The turning figure on a toy must stay where it is when its motor is off. Design the driving member on the motor's shaft.

From the motor's face, the 2 mm knurled shaft is 9.5 long. The driven wheel is PA6 with 30 straight teeth, module 0.5, 20°, 2.5 wide. Its axis crosses the shaft's at right angles, 10.0 to the side and 10.6 from the motor's face. One turn of the motor moves it by one tooth. The motor's bearing nose is 1.6 high.

Speed is 9000 rpm in both directions at 1.2 mN m. A clutch further on limits the wheel to about 0.02 N m. The drive is greased and closed in. One in each toy, 100,000 a year.

One tooth a turn means a worm with a single start. The wheel's pitch radius is 7.5 mm, so 10.0 mm between axes leaves a worm of 5 mm pitch diameter. Its lead angle is atan(0.5/5) = 5.7°, small enough to run on straight teeth. It holds the wheel by itself only where the coefficient of friction exceeds 0.1 × cos 20° = 0.09, and greased acetal on PA6 may have as little as 0.05. At the clutch's limit the wheel would then turn the worm with about 0.3 mN m, which the motor's own drag must hold. This is still to be tried on greased, run-in drives: with the motor off and the figure turned by hand, the clutch must slip before the worm turns.

The thrust is 0.02 N m/7.5 mm = 2.7 N, so moulded acetal is strong enough and runs well on PA6.

Six turns, trimmed at the ends, make it 9.2 mm long. It starts 4.3 mm from the motor's face, clear of the nose, and reaches 13.5, past the wheel's axis at 10.6. About 5 mm of it grips the shaft, in a 1.96 mm bore pressed over the knurl. There are 0.9 mm of wall between bore and thread root.

The thread tapers off at both ends, so no thin edge is left. The mould splits along the axis, which frees the thread without unscrewing, and a slide forms the bore.

The model, in build123d:

```python
"""Worm. One start, right-handed; with so small a lead it runs on a narrow wheel with straight teeth.
Z runs along the shaft, away from the motor; z = 0 lies 4.2 from the motor's face."""

from math import cos, pi, radians, sin, tan
from build123d import *

def polar(radius, angle, about=(0, 0)):
    return about[0] + radius * cos(radians(angle)), about[1] + radius * sin(radians(angle))


KNURL_GRIP = 0.04
MODULE = 0.5
BACKLASH = 0.12
PIN_D = 2
WORM_D = 5
WORM_TURNS = 6


def turned(profile, axis=Axis.Z):
    """A solid of revolution from corners (radius, height) about Z, or (along, radius) about X."""
    corners = [(a, 0, b) if axis == Axis.Z else (a, b, 0) for a, b in profile]
    return Solid.revolve(Face(Wire.make_polygon(corners)), 360, axis)


lead, tip, root = pi * MODULE, WORM_D / 2 + MODULE, WORM_D / 2 - 1.25 * MODULE
half = lambda r: (lead / 4 - BACKLASH / 4 - (r - WORM_D / 2) * tan(radians(20))) / lead * 360
radii = [root + (tip - root) * k / 6 for k in range(7)]
with BuildPart() as worm:
    with BuildSketch(mode=Mode.PRIVATE) as section:
        with BuildLine():
            flanks = [Spline(*(polar(r, e * half(r)) for r in radii)) for e in (1, -1)]
            ThreePointArc(flanks[0] @ 1, (tip, 0), flanks[1] @ 1)
            ThreePointArc(flanks[0] @ 0, (-root, 0), flanks[1] @ 0)
        make_face()
    turn = Solid.extrude_linear_with_rotation(section.face(), (0, 0, 0), (0, 0, lead), 360)
    add([Pos(Z=k * lead) * turn for k in range(WORM_TURNS)])
    length, bore_r = WORM_TURNS * lead, (PIN_D - KNURL_GRIP) / 2
    add(turned([(bore_r, 0.1), (root - 0.1, 0.1), (tip + 0.2, 1.3), (tip + 0.2, length - 1.3), (root - 0.1, length - 0.1), (bore_r, length - 0.1)]), mode=Mode.INTERSECT)

result = worm.part
```
